Pots on a household cooktop stand on three of these, side by side at 287 mm pitch, each over a front and a rear burner whose axes are 276 mm apart. Each stands on four 3 mm silicone feet, on a 20 mm wide shelf along the front and rear of a well 567 mm long. With the shelf as datum, most burner caps end 6 mm below it, but one burner has a 126 mm ring cap that reaches 7 mm above, and any grate may lie there. An 18 kg pot may stand over either burner, pots slide from one to the next, flames play on the metal, and spills are scrubbed off; 9,000 a year.

Flame, weight and scrubbing point to enamelled grey iron, sand-cast. The casting is 285 × 564 mm, leaving 2 mm to its neighbour and 1.5 mm at each end of the well.

A frame of bars 10 × 20 mm carries eight fingers round each burner. Four reach to 34 mm from the axis for small pans, and four diagonal ones stop at 78 mm to leave the flame room. The fingers are 31 mm deep, and all end at one level so that pots slide. Their undersides rise toward the burner, which clears the ring cap by about 5 mm.

With half of an 18 kg pot on one side bar, 90 N × 134 × 410/544 gives 9 Nm, about 15 MPa, low for grey iron. The mould parts 17.5 mm up, at the finger tips, with 2 degrees of draft on the fingers and outer faces. Round blends join thick and thin metal wherever fingers and frame meet. Sharp inner corners would invite cracks and chipped enamel, and need fillets of at least 4 mm. Seen from above, the right-angled corners at the frame have 18 mm, and the others about 5 mm. The creases on top of the blends, which the model leaves sharp, are filled to 4 mm in the pattern.

The part in CadQuery (millimetres):

```python
"""Grate. z = 0 is the frame's underside, which its feet hold 3 mm above the shelf."""

from math import radians, tan
import cadquery as cq

GRATE_W = 285
GRATE_L = 564
BAR_W, BAR_H, FINGER_H, PARTING, DRAFT = 10, 20, 31, 17.5, 2
TIP_SQUARE = 34
TIP_DIAGONAL = 78
BURNER_ROW = 138
HANDS = (-1, 1)


def make_finger(tip, root):
    """Along x, from its tip near the burner to the frame."""
    up, down = (FINGER_H - PARTING) * tan(radians(DRAFT)), PARTING * tan(radians(DRAFT))
    side = [(BAR_W / 2 - down - 0.5, 0), (BAR_W / 2 - 0.5, PARTING), (BAR_W / 2 - up - 0.5, FINGER_H)]
    finger = (
        cq.Workplane("YZ")
        .polyline(side + [(-y, z) for y, z in reversed(side)])
        .close()
        .extrude(root)
        .edges("|X")
        .edges(">Z")
        .fillet(2)
    )
    # the tip is as deep as the mould's parting
    outline = (
        cq.Workplane("XZ", origin=(0, BAR_W, 0))
        .polyline([(tip + 4, FINGER_H), (tip + 0.5, FINGER_H - 4), (tip, PARTING), (tip + 55, 0), (root, 0), (root, FINGER_H)])
        .close()
        .extrude(2 * BAR_W)
    )
    return finger.intersect(outline)


def make_round(r):
    """Cuts an inner corner to this radius at the parting, and widens up and down as the bars narrow."""
    edge = [(r + 0.8, PARTING - 20), (r, PARTING), (r + 1, BAR_H), (r + 1.4, FINGER_H)]
    return cq.Workplane("XZ").polyline([(0, PARTING - 20)] + edge + [(0, FINGER_H)]).close().revolve(360, (0, 0, 0), (0, 1, 0))


x, y = GRATE_W / 2, GRATE_L / 2
side = [(BAR_W / 2 - 0.7, 0), (BAR_W / 2, PARTING), (BAR_W / 2 - 1, BAR_H)]
bar = side + [(-u, v) for u, v in reversed(side)]
cross_bar = cq.Workplane("YZ", origin=(-x, 0, 0)).polyline(bar).close().extrude(GRATE_W)
long_bar = cq.Workplane("XZ", origin=(0, y, 0)).polyline(bar).close().extrude(GRATE_L)

points = [(0, 0), (23.4, 0), (24, PARTING), (23.8, PARTING + 1), (14, PARTING + 3), (7.5, PARTING + 6.5), (3, FINGER_H - 1.5), (0, FINGER_H - 1.5)]
section = (
    cq.Sketch()
    .polygon(points + points[:1])
    .vertices(cq.selectors.BoxSelector((5, PARTING + 2, -1), (16, PARTING + 8, 1)))
    .fillet(8)
)
blend = cq.Workplane("XZ").placeSketch(section).revolve(360, (0, 0, 0), (0, 1, 0))
square, diagonal = make_finger(TIP_SQUARE, x + 5), make_finger(TIP_DIAGONAL, 200)

grate = cross_bar
for s in HANDS:
    grate = grate.union(cross_bar.translate((0, s * (y - BAR_W / 2), 0)))
for s in HANDS:
    grate = grate.union(long_bar.translate((s * (GRATE_W - BAR_W) / 2, 0, 0)))

for finger, start in ((square, 0), (diagonal, 45)):
    for s in HANDS:
        for k in range(4):
            turned = finger.rotate((0, 0, 0), (0, 0, 1), start + 90 * k)
            grate = grate.union(turned.translate((0, s * BURNER_ROW, 0)))

# a blend wherever fingers and frame meet
hubs = [(i * (GRATE_W - 8) / 2, k * BURNER_ROW) for i in (-1, 0, 1) for k in range(-2, 3) if i or k % 2 == 0]
blends = blend.translate((hubs[0][0], hubs[0][1], 0))
for hub in hubs[1:]:
    blends = blends.union(blend.translate((hub[0], hub[1], 0)))

# The blends' corners are rounded between each bar and its square finger, and between the bar and the diagonal ones.
# The rounds run 0.3 mm into bars and fingers, so that no faces merely touch.
SQUARE_R, DIAGONAL_R = 18, 5.2
square_round, diagonal_round = make_round(SQUARE_R), make_round(DIAGONAL_R)
side_bar, end_bar = (GRATE_W - BAR_W) / 2, y - BAR_W / 2 - BURNER_ROW  # from a burner's axis
for s in HANDS:
    for turn, reach in ((0, side_bar), (180, side_bar), (90 * s, end_bar), (-90 * s, BURNER_ROW)):
        near, far = (reach - r - BAR_W / 2 + 0.3 for r in (SQUARE_R, DIAGONAL_R))
        across = SQUARE_R + BAR_W / 2 - 0.8
        along = far - 2**0.5 * (DIAGONAL_R + BAR_W / 2 - 0.8)
        for hand in HANDS:
            for cutter, u, v in ((square_round, near, across), (diagonal_round, far, along)):
                placed = cutter.translate((u, hand * v, 0)).rotate((0, 0, 0), (0, 0, 1), turn)
                blends = blends.cut(placed.translate((0, s * BURNER_ROW, 0)))
grate = grate.union(blends)

# above each end of the cross bar, two diagonal fingers meet at a right angle
web = (
    cq.Workplane("XY", origin=(0, 0, PARTING))
    .rect(9.1, 9.1, centered=False)
    .extrude(FINGER_H - 2.5 - PARTING)
    .cut(make_round(4).translate((9.1, 9.1, 0)))
)
for s in HANDS:
    grate = grate.union(web.rotate((0, 0, 0), (0, 0, 1), 45 + 90 * s).translate((s * BURNER_ROW, 0, 0)))

mould = (
    cq.Workplane("XY", origin=(0, 0, PARTING))
    .placeSketch(cq.Sketch().rect(GRATE_W, GRATE_L).vertices().fillet(4))
    .extrude(FINGER_H, taper=DRAFT)
    .mirror("XY", (0, 0, PARTING), union=True)
)

result = grate.intersect(mould)
```
